The jaws of a sack gripper hang on side cheeks, which are bolted flat to an aluminium rail and can be shifted a little to set the jaws parallel. I need whatever goes between the screw heads and the cheek.

Call the left screw zero; the right one is 140 mm along. Both are M10 with 16 mm heads, tightened to 27 kN. Under them the cheek has slots 11 mm wide and 17 mm long, lying along the same line. The cheek's steel reaches 24 mm left of the first screw, 28 mm right of the second and 26 mm above the line. Below, other screw heads come up to 33 mm from the line, at several places. An air cylinder pushes the cheek along the rail with up to 1.2 kN. Dusty hall; 1,200 pieces yearly.

On its own a 16 mm head would span an 11 mm slot and bear only on 2.5 mm above and below it. One plate under both heads spreads the 27 kN over the cheek round each slot, and can't turn as the screws are tightened.

It is 192 x 56 mm, flush with the cheek's steel at both ends and at the top. The lower edge lies 30 mm under the screws, 3 mm clear of the other heads. The holes are round, 11 mm: the cheek moves and the plate stays.

With friction of 0.15 the two screws hold 2 x 27 x 0.15 = 8.1 kN, against the cylinder's 1.2 kN. The plate is 9.53 mm thick so that it stays flat over the slots. S235 is strong enough. It is laser-cut complete and powder-coated, with the back and a 20 mm circle round each hole in front masked: powder squeezed under the heads or against the cheek would creep, and the screws would lose their 27 kN.

CAD program (build123d, mm):

```python
"""Clamp plate. The origin is the jaw's pivot, 108 mm right of the left screw and 116 mm below it; x runs along the screws, y up."""

import math
from types import SimpleNamespace as Sizes
from build123d import *

def polar(radius, angle):
    return Vector(radius * math.cos(math.radians(angle)), radius * math.sin(math.radians(angle)))


PITCH = {3: 0.5, 4: 0.7, 5: 0.8, 6: 1, 8: 1.25, 10: 1.5, 12: 1.75, 16: 2, 20: 2.5}
TAP_DRILL = {3: 2.5, 4: 3.3, 5: 4.2, 6: 5, 8: 6.8, 10: 8.5, 12: 10.2, 16: 14, 20: 17.5}
CLEAR = {3: 3.4, 4: 4.5, 5: 5.5, 6: 6.6, 8: 9, 10: 11, 12: 13.5, 16: 17.5, 20: 22}
CHEEK_DROP = 116
JAW_CHEEK = Sizes(t=9.53, z=130, screws=[(-108, CHEEK_DROP), (32, CHEEK_DROP)], slot=3, tie=(42, 68), post=(-18, 74))
CLAMP_PLATE = Sizes(size=(192, 56), at=(-36, 114), t=9.53)


def belt(*discs, inset=0):
    """The outline of a belt laid anticlockwise round discs (x, y, radius); a negative radius makes a hollow corner."""
    discs = [(Vector(x, y), r - inset) for x, y, r in discs]
    runs = []
    for (a, ra), (b, rb) in zip(discs, discs[1:] + discs[:1]):
        normal = math.degrees(math.atan2((b - a).Y, (b - a).X) - math.acos((ra - rb) / (b - a).length))
        runs.append((a + polar(ra, normal), b + polar(rb, normal), normal))
    edges = []
    for (centre, r), before, after in zip(discs, runs[-1:] + runs, runs):
        sweep = (after[2] - before[2]) % 360 - (360 if r < 0 else 0)
        edges += [Edge.make_three_point_arc(before[1], centre + polar(r, before[2] + sweep / 2), after[0]), Edge.make_line(after[0], after[1])]
    return Face(Wire(edges))


def pane(w, h, r, x=0, y=0):
    """A rectangle with round corners."""
    return belt(*[(x + i * (w / 2 - r), y + j * (h / 2 - r), r) for i, j in ((-1, -1), (1, -1), (1, 1), (-1, 1))])


def round_face(r, x=0, y=0):
    return Face(Wire([Edge.make_circle(r, Plane((x, y, 0)))]))


def flat_face(*points):
    return Face(Wire.make_polygon(points))


def slab(face, z0, z1, mode=Mode.ADD, at=Location()):
    extrude(at * Pos(0, 0, z0) * face, z1 - z0, dir=Plane(at).z_dir, mode=mode)


def drill_size(holes):
    if "tap" in holes.kind:
        return holes.d - holes.pitch if holes.pitch else TAP_DRILL[holes.d]
    return holes.d - (0.3 if holes.d <= 13 else 0.5) * ("ream" in holes.kind)


def drilled_depth(holes):
    return holes.depth + (2 * (holes.pitch or PITCH[holes.d]) if "blind" in holes.kind else 0)


def drill(*sets):
    for holes in sets:
        d, depth, steps = holes.d, holes.depth, []
        if "blind" in holes.kind:
            core, deep = drill_size(holes), drilled_depth(holes)
            steps = [(core, -depth)] * (core < d) + [(core, -deep), (0, -deep - 0.3 * core)]
        cone = {"sunk": d / 2, "point": 0.3 * d}.get(holes.kind)
        profile = [(0, 0), (d, 0), (0, -cone)] if cone else [(0, 0), (d, 0), (d, -depth), *(steps or [(0, -depth)])]
        tool = Solid.revolve(flat_face(*[(a / 2, 0, z) for a, z in profile]), 360, Axis.Z)
        add([place * tool for place in holes.places], mode=Mode.SUBTRACT)


def plate(face, t, *holes, cuts=()):
    with BuildPart() as piece:
        slab(face, 0, t)
        for cut in cuts:
            slab(cut, 0, t, Mode.SUBTRACT)
        drill(*holes)
    return piece.part


result = plate(pane(*CLAMP_PLATE.size, 4, *CLAMP_PLATE.at), CLAMP_PLATE.t, cuts=[round_face(CLEAR[10] / 2, x, y) for x, y in JAW_CHEEK.screws])
```
